- Guides one track of a wall-climbing robot and ties it to the hull.
- Datum: "out" from the hull's side face, x from the belly's face (the wall is at negative x), h from the floor.
- Hull: M4 inserts at x 19.5, h 216 and 327; 5.3 mm locating holes, 3 deep, at x 19.5, round at h 250 and slotted at h 305.
- Two steel lips carry the hull on the links. They seat at x −40 and take M3 screws at out 8.3 and 31.7, h 222, 267 and 312. Either may be pushed sideways with 94 N.
- Eight sprung cams, 12 wide, retreat 10 mm from x −23.7 at out 20. Stems: 5 mm, at h 169, 196.5 to 341.5 by 29, and 369. Springs: 9 mm, 16 long fitted; they seat on the cams at x −9.5 for the lowest, −21.2 for the middle six and −10.5 for the highest. A 7 mm clip on each stem holds the cam in, at x 15, 2.8 and 20 in the same order. A blade 5.8 wide behind each cam reaches x −13.2 with the cam out.
- The links' spurs run on the cams with rollers, held in forks 10 wide that pass along the same groove.
- A ramp sits on h 375: 2.9 mm screw at x −1, out 7, and a 2 mm peg at x −1, out 29.5.
- Wet, gritty. Two a year.

The stems' sleeves, the spring seats and the lip seats all face the wall, but the gap round each sleeve is 1 mm wide at the bottom of a deep pocket, where a cutter hardly reaches, and the back, the sides and the top mean more set-ups on a mill. Printed in PA12 powder they come in one go, and two a year pay for no tool.

A groove 13 mm wide leaves the cams half a millimetre each side, and it widens to 18 at its lower end. Each stem slides in a sleeve at least 13.75 mm long, which reaches into its spring, so that a push off its middle doesn't cock it.

The lips stand on six pillars of 16 × 6.6 mm. With 94 N at a lip, 14.7 mm from the rail's face, a pillar that takes it all sees about 13 MPa, its hole and round corners counted, against 48 for the material. A brace along the back ties the outer cheek to the 4 mm web, and the lips' screws go in through it.

The lower of two 5 mm pegs sets the height. Both screw holes are slots, with 0.5 mm of float each way. Pockets with 1.3 mm skins lighten the cheeks.

CAD program (build123d, mm):

```python
"""Near rail. x is the brief's x, y is its h and z is its out; CAM_Z and the RAIL_..._Z are heights h."""

import math
from build123d import *

HULL_W = 430
SIDE = HULL_W / 2
DIMPLE_FROM = 208
DIMPLE_PITCH = 11
TRACK_Y = 235
LINK_T = 10
LARGE_CLIP = (3.2, 7, 0.6)
RUN_X = -51
RAIL_W, RAIL_WEB, RAIL_WEB_X, RAIL_FACE, RAIL_BACK, RAIL_TOP = 35, 4, 33, -26.3, -12, 375
RAIL_PROFILE = [(RAIL_FACE, 192), (-12, 158), (9, 158), (RAIL_BACK, 192), (RAIL_BACK, 338), (8, RAIL_TOP), (-14, RAIL_TOP), (RAIL_FACE, 347)]
RAIL_GROOVE, RAIL_MOUTH, RAIL_TAPERS, RAIL_KEEL = 13, 20, (150, 178, 385, 425), 2  # the groove widens at the rail's lower end and, above the rail, in the ramp, where the forks arrive
CAM_X = -23.7
CAM_T = 4
CAM_TRAVEL = 10
CAM_FACE = [(-5.5, 158), (-20.8, 173), (CAM_X, 198), (CAM_X, 352.4), (-15.7, 377), (9.5, 409)]
CAMS, CAM_FIRST, CAM_PITCH, END_CAM_PITCH = 6, 196.5, 29, 27.5  # like cams along the rail's flat, between an exit cam and an entry cam
CAM_BLADE = (5.8, 10.5, 1.2)
CAM_STEM_D, CAM_SLEEVE_D, CAM_BOSS_D, CAM_HEAD, CAM_PLAY = 5, 7.5, 12.5, 2.5, 0.5  # each stem slides in a long sleeve of the rail, inside its spring
CAM_SPRING = (9, 0.55, 5)
CAM_SPRING_FITTED = 16
CAM_POCKET = 9.6
CAM_SLOT, SLOT_KEEL = (7, CAM_BLADE[1] + CAM_TRAVEL, 1.5), (14, 24.5, 3.5)  # the blades' room in the groove's floor, and the wall round it
CAM_Z = [CAM_FIRST + k * CAM_PITCH for k in range(CAMS)]
CAM_STATIONS = [  # h of each stem, and x of its spring's seat on the cam and of its clip
    (CAM_Z[0] - END_CAM_PITCH, -9.5, 15), *[(z, CAM_X + CAM_HEAD, 2.8) for z in CAM_Z], (CAM_Z[-1] + END_CAM_PITCH, -10.5, 20)]
LIP_MID = 267
LIP_T = 2
LIP_RISE = 4
LIP_SCREWS, PILLAR = [(x, 11.7) for x in (-45, 0, 45)], (16, 6.6)
LIP_Z = LINK_T / 2 + LIP_RISE + LIP_T  # the lips' seat, from the line of the links' hinge pins
RAIL_POCKETS, RAIL_SKIN = [(161, 214), (230, 259), (275, 304), (320, 363)], 1.3  # from and to; they lighten the rail's inner cheek, and open into the groove
OUTER_POCKETS = [(161, 192), (342, 369)]  # likewise in the ends of the outer cheek
RAIL_SCREW_X, RAIL_SCREW_Z, RAIL_PEG_Z, RAIL_RIB_Z, RAIL_DIMPLE = 19.5, (216, 327), (250, 305), (233, 290), (4.5, 372.5)
RAIL_PEG_D = 5
RAIL_FLOAT = 0.5
RAIL_BRACE = [(10.5, RAIL_WEB), (14, RAIL_WEB), (7.5, 10.2), (7.5, 18.2), (-8.5, RAIL_W - 0.5), (RAIL_BACK, RAIL_W - 0.5), (RAIL_BACK, 11), (3.2, 11)]
RAIL_BRACE_Z, LIP_COUNTERBORE = (192.5, 337.5), 6.2  # the lips' screws go in through the brace, and its powder comes out there
RAMP_SCREW, RAMP_PEG = (-1, 7), (-1, 29.5)
CUT, KEEP = Mode.SUBTRACT, Mode.INTERSECT


def block(x0, x1, y0, y1, z0, z1, mode=Mode.ADD):
    with Locations(((x0 + x1) / 2, (y0 + y1) / 2, (z0 + z1) / 2)):
        return Box(abs(x1 - x0), abs(y1 - y0), abs(z1 - z0), mode=mode)


def rod(d, start, end, at=(0, 0), axis="z", mode=Mode.ADD):
    """A cylinder along an axis; at gives the two other coordinates in the order x, y, z."""
    mid = (start + end) / 2
    place, turn = {"x": ((mid, *at), (0, 90, 0)), "y": ((at[0], mid, at[1]), (90, 0, 0)), "z": ((*at, mid), (0, 0, 0))}[axis]
    with Locations(place):
        return Cylinder(d / 2, abs(end - start), rotation=turn, mode=mode)


def outline(points, plane=Plane.XY, radius=0):
    with BuildSketch(plane) as sketch:
        Polygon(*points, align=None)
        if radius:
            fillet(sketch.vertices(), radius)
    return sketch.sketch


def raise_to(sketch, height, mode=Mode.ADD):
    return extrude(sketch, amount=abs(height), dir=(0, 0, math.copysign(1, height)), mode=mode)


def behind_cam(depth, face=CAM_FACE):
    return [(x + depth, z) for x, z in face]


def roller_groove():
    """The room of the cam and the spurs' forks, along the rail and the ramp."""
    (start, *_, end), mid, floor = RAIL_TAPERS, TRACK_Y - SIDE, behind_cam(CAM_T + CAM_TRAVEL)
    widths = list(zip(RAIL_TAPERS, (RAIL_MOUTH, RAIL_GROOVE, RAIL_GROOVE, RAIL_MOUTH)))
    with BuildPart() as groove:
        raise_to(outline([(-50, start), (floor[0][0], start), *floor, (floor[-1][0], end), (-50, end)]), RAIL_W)
        extrude(outline([(y, mid + s * w / 2) for s in (-1, 1) for y, w in widths[::s]], Plane.YZ), amount=60, both=True, mode=KEEP)
    return groove.part


def blade(size, start, end, mid=0, front=RAIL_FACE, mode=Mode.ADD):
    """A bar along the groove with a bevelled back; its depth counts from the cams' flat."""
    wide, deep, bevel = size
    half = [(front, wide / 2), (CAM_X + deep - bevel, wide / 2), (CAM_X + deep, wide / 2 - bevel)]
    extrude(outline([(x, mid + s * z) for s in (-1, 1) for x, z in half[::-s]], Plane.XZ.offset(-start)), amount=end - start, dir=(0, 1, 0), mode=mode)


mid, floor, lip = TRACK_Y - SIDE, CAM_T + CAM_TRAVEL, RUN_X + LIP_Z
pillars = [(LIP_MID + along, mid + s * out) for along, out in LIP_SCREWS for s in (-1, 1)]
with BuildPart() as rail:
    raise_to(outline(RAIL_PROFILE, radius=0.8), RAIL_W)
    raise_to(outline([(RAIL_BACK - 2, 190), (2, 165), (2, 190), (RAIL_WEB_X, 190), (RAIL_WEB_X, 345), (2, 345), (2, 370), (RAIL_BACK - 2, 345)]), RAIL_WEB)
    for z in RAIL_RIB_Z:
        extrude(outline([(RAIL_BACK - 1, 1), (RAIL_WEB_X - 0.5, 1), (RAIL_WEB_X - 0.5, RAIL_WEB + 1), (RAIL_BACK - 1, RAIL_W - 1)], Plane.XZ.offset(-z)), amount=1.5, both=True)
    extrude(outline(RAIL_BRACE, Plane.XZ.offset(-RAIL_BRACE_Z[0])), amount=RAIL_BRACE_Z[1] - RAIL_BRACE_Z[0], dir=(0, 1, 0))
    # a keel closes the groove's back, and carries a spring pocket and a sleeve for each cam
    keel = CAM_FACE[1:4]
    extrude(outline(behind_cam(CAM_T, keel) + behind_cam(floor + RAIL_KEEL, keel)[::-1], Plane.XY.offset(mid)), amount=RAIL_GROOVE / 2 + RAIL_KEEL, both=True)
    blade(SLOT_KEEL, CAM_STATIONS[0][0], CAM_STATIONS[-1][0], mid, RAIL_BACK)
    for z, seat, _ in CAM_STATIONS:
        rod(CAM_BOSS_D, seat, max(seat + CAM_SPRING_FITTED + RAIL_KEEL, CAM_X + SLOT_KEEL[1]), (z, mid), "x")
    block(CAM_X, RAIL_WEB_X, RAIL_TOP, RAIL_TOP + CAM_BOSS_D, 0, RAIL_W, CUT)
    add(roller_groove(), mode=CUT)
    blade(CAM_SLOT, CAM_STATIONS[0][0], RAIL_TOP, mid, mode=CUT)
    for z, seat, clip in CAM_STATIONS:  # each spring stands on a step that ties the slot's walls, and each clip slides in from outboard through a notch
        mouth, foot, step, notch = seat + CAM_TRAVEL + CAM_PLAY / 2, seat + CAM_SPRING_FITTED, CAM_SPRING[0] / 2, LARGE_CLIP[1] / 2 + CAM_PLAY
        rod(CAM_POCKET, seat, foot, (z, mid), "x", CUT)
        block(foot, foot + RAIL_KEEL, z - step, z + step, mid - CAM_SLOT[0] / 2, mid + CAM_SLOT[0] / 2)
        rod(CAM_SLEEVE_D, mouth, clip, (z, mid), "x")
        rod(CAM_STEM_D + CAM_PLAY, mouth, clip, (z, mid), "x", CUT)
        block(clip, RAIL_WEB_X, z - notch, z + notch, mid - notch, RAIL_W, CUT)
    for pockets, level in ((RAIL_POCKETS, RAIL_SKIN), (OUTER_POCKETS, RAIL_W - RAIL_SKIN)):
        with BuildSketch(Plane.XY.offset(level)):
            Polygon(*RAIL_PROFILE, align=None)
            offset(amount=-RAIL_SKIN, kind=Kind.INTERSECTION)
            with BuildSketch(mode=KEEP):
                for low, high in pockets:
                    with Locations((0, (low + high) / 2)):
                        Rectangle(60, high - low)
        extrude(amount=abs(mid - level) - RAIL_GROOVE / 2, dir=(0, 0, mid - level), mode=CUT)
    # pillars for the lips
    with BuildSketch(Plane.YZ.offset(lip)), Locations(*pillars):
        RectangleRounded(*PILLAR, 2)
    extrude(amount=RAIL_FACE - lip + 1)
    for at in pillars:
        rod(3.4, lip, RAIL_BACK, at, "x", CUT)
        rod(LIP_COUNTERBORE, RAIL_BACK, RAIL_WEB_X, at, "x", CUT)
    with BuildSketch(), Locations(*[(RAIL_SCREW_X, z) for z in RAIL_SCREW_Z]):
        SlotCenterToCenter(2 * RAIL_FLOAT, 4.5, rotation=90)
    extrude(amount=RAIL_WEB, mode=CUT)
    for z in RAIL_PEG_Z:
        rod(RAIL_PEG_D, -2.5, 0, (RAIL_SCREW_X, z))
    for k in (3, 4, 5, 6, 8, 9):
        rod(2.5, 1.5, RAIL_WEB, (22, DIMPLE_FROM + k * DIMPLE_PITCH + 5), mode=CUT)
    rod(1.6, RAIL_W - 2, RAIL_W, RAIL_DIMPLE, mode=CUT)
    rod(2.3, RAIL_TOP - 10, RAIL_TOP, RAMP_SCREW, "y", CUT)
    rod(2.3, RAIL_TOP - 3, RAIL_TOP, RAMP_PEG, "y", CUT)

result = rail.part
```
